Between the force sensor and the top mount of a patient-positioning robot goes a flange that offers the mount an ISO 9409-1-160-11-M12 face, 78 mm above the sensor's face and with its pin hole at 0°. The sensor has a 100 mm centring recess 5 mm deep, twelve M10 threads 20 mm deep on a 125 mm circle from 15°, and an 8 mm dowel that stands out 8 mm on that circle at 90°; a sleeve of 220 mm bore surrounds everything, and 4 mm leads run up inside it. In a proof test the flange passes 8.9 kN and 6,240 N m of tilt. Build 20 a year, for a dry, heated room.

I turn it from 7075-T6, so that the steel screws get strong threads in a light part. The top 36 mm is the standard's 200 mm disc, with its 100 mm recess, eleven M12 threads 26 mm deep and a 12 mm pin hole. Inside the 220 mm sleeve that leaves 10 mm for the leads. Below it the body narrows to 160 mm.

The twelve M10 screws are sunk 54 mm, so 24 mm stays under their heads and an M10 × 40 reaches 16 mm into the sensor. The proof load pulls on the worst one with 4 × 6,240 / (12 × 0.125) = 16.6 kN. Drawn to 32 kN, the joint stays shut.

A 4 mm pilot, 99.95 mm across, centres the flange on the sensor. The dowel only stops it turning, so it lies in a radial slot 8.05 mm wide and 12 mm long, and never fights the pilot.

The model, in FreeCAD:

```python
"""Tool flange. The top's mount is bolted to it. The sensor's face lies at z = 380, the mount's underside at z = 455, and the flange's own top face, 3 inside the mount, at z = 458"""

import math

import FreeCAD as App
import Part
from FreeCAD import Vector

PLAY = 0.05
BREAK = 0.5  # chamfer on turned edges, and on cut ones that a hand meets
PITCH = {3: 0.5, 4: 0.7, 5: 0.8, 6: 1, 8: 1.25, 10: 1.5, 12: 1.75, 16: 2, 20: 2.5}
TAP_DRILL = {3: 2.5, 4: 3.3, 5: 4.2, 6: 5, 8: 6.8, 10: 8.5, 12: 10.2, 16: 14, 20: 17.5}
CLEARANCE = {3: 3.4, 4: 4.5, 5: 5.5, 6: 6.6, 8: 9, 10: 11, 12: 13.5, 16: 17.5, 20: 22}
COUNTERBORE = {4: 8, 5: 10, 6: 11, 8: 15, 10: 18, 12: 20, 16: 26}


def polar(radius, angle):
    return radius * math.cos(math.radians(angle)), radius * math.sin(math.radians(angle))


def ring(pcd, count, start=0):
    return [polar(pcd / 2, start + k * 360 / count) for k in range(count)]


def revolved(profile):
    """The solid of a half section (radius, z) about z."""
    points = [Vector(r, 0, z) for r, z in profile]
    section = Part.Face(Part.makePolygon(points + points[:1]))
    return section.revolve(Vector(0, 0, 0), Vector(0, 0, 1), 360)


def broken(profile, size=BREAK):
    """A half section, listed anticlockwise, with its outside corners chamfered."""
    out = []
    for a, b, c in zip([profile[-1], *profile], profile, [*profile[1:], profile[0]]):
        corner = Vector(b[0], b[1], 0)
        into = (corner - Vector(a[0], a[1], 0)).normalize()
        away = (Vector(c[0], c[1], 0) - corner).normalize()
        if into.cross(away).z > 0.9:
            out += [(p.x, p.y) for p in (corner - into * size, corner + away * size)]
        else:
            out.append(b)
    return out


def stepped(*lengths):
    """The outline of a shaft from its lengths, each a diameter, from z and to z."""
    return [(d / 2, z) for d, start, end in lengths for z in (start, end)]


WRIST_PIN_D = 12
TOOL_Z = 380
MOUNT_Z = 455
SENSOR_PILOT = (100, 4)
TOOL_PCD = 125
TOOL_POINTS = ring(TOOL_PCD, 12, 15)
SENSOR_DOWEL = (8, 20, 12)  # diameter, length, depth in the sensor
DOWEL_SLOT = (12, SENSOR_DOWEL[0] + PLAY, 9)  # length, width, depth
TOOL_D, TOOL_RECESS, TOOL_PILOT = 200, (100, 10), 3
MOUNT_PIN, *MOUNT_POINTS = ring(160, 12)
TOOL_FACE = MOUNT_Z + TOOL_PILOT
TOOL_FLANGE = broken([(35, TOOL_Z - SENSOR_PILOT[1]), *stepped((SENSOR_PILOT[0] - PLAY, TOOL_Z - SENSOR_PILOT[1], TOOL_Z), (160, TOOL_Z, TOOL_FACE - 36), (TOOL_D - PLAY, TOOL_FACE - 36, TOOL_FACE)),
                      (TOOL_RECESS[0] / 2, TOOL_FACE), (TOOL_RECESS[0] / 2, TOOL_FACE - TOOL_RECESS[1]), (35, TOOL_FACE - TOOL_RECESS[1])])


def holes(points, d, depth):
    """Round holes down from the flange's top face."""
    return [Part.makeCylinder(d / 2, depth, Vector(x, y, TOOL_FACE - depth)) for x, y in points]


def dowel_slot():
    length, width, depth = DOWEL_SLOT
    r, y = width / 2, (length - width) / 2
    outline = Part.Wire([
        Part.LineSegment(Vector(r, -y, 0), Vector(r, y, 0)).toShape(),
        Part.Arc(Vector(r, y, 0), Vector(0, y + r, 0), Vector(-r, y, 0)).toShape(),
        Part.LineSegment(Vector(-r, y, 0), Vector(-r, -y, 0)).toShape(),
        Part.Arc(Vector(-r, -y, 0), Vector(0, -y - r, 0), Vector(r, -y, 0)).toShape(),
    ])
    return Part.Face(outline).extrude(Vector(0, 0, depth))


flange = revolved(TOOL_FLANGE)
for cuts in (
    # screws to the sensor
    holes(TOOL_POINTS, CLEARANCE[10], TOOL_FACE - TOOL_Z),
    holes(TOOL_POINTS, COUNTERBORE[10], TOOL_FACE - TOOL_Z - 24),
    # threads and dowel for the mount
    holes(MOUNT_POINTS, TAP_DRILL[12], 26 + 2 * PITCH[12]),
    holes(MOUNT_POINTS, 12, 26),
    holes([MOUNT_PIN], WRIST_PIN_D, 14),
    [dowel_slot().translated(Vector(0, TOOL_PCD / 2, TOOL_Z))],
):
    flange = flange.cut(cuts)

result = flange.removeSplitter()
Part.show(result)
```
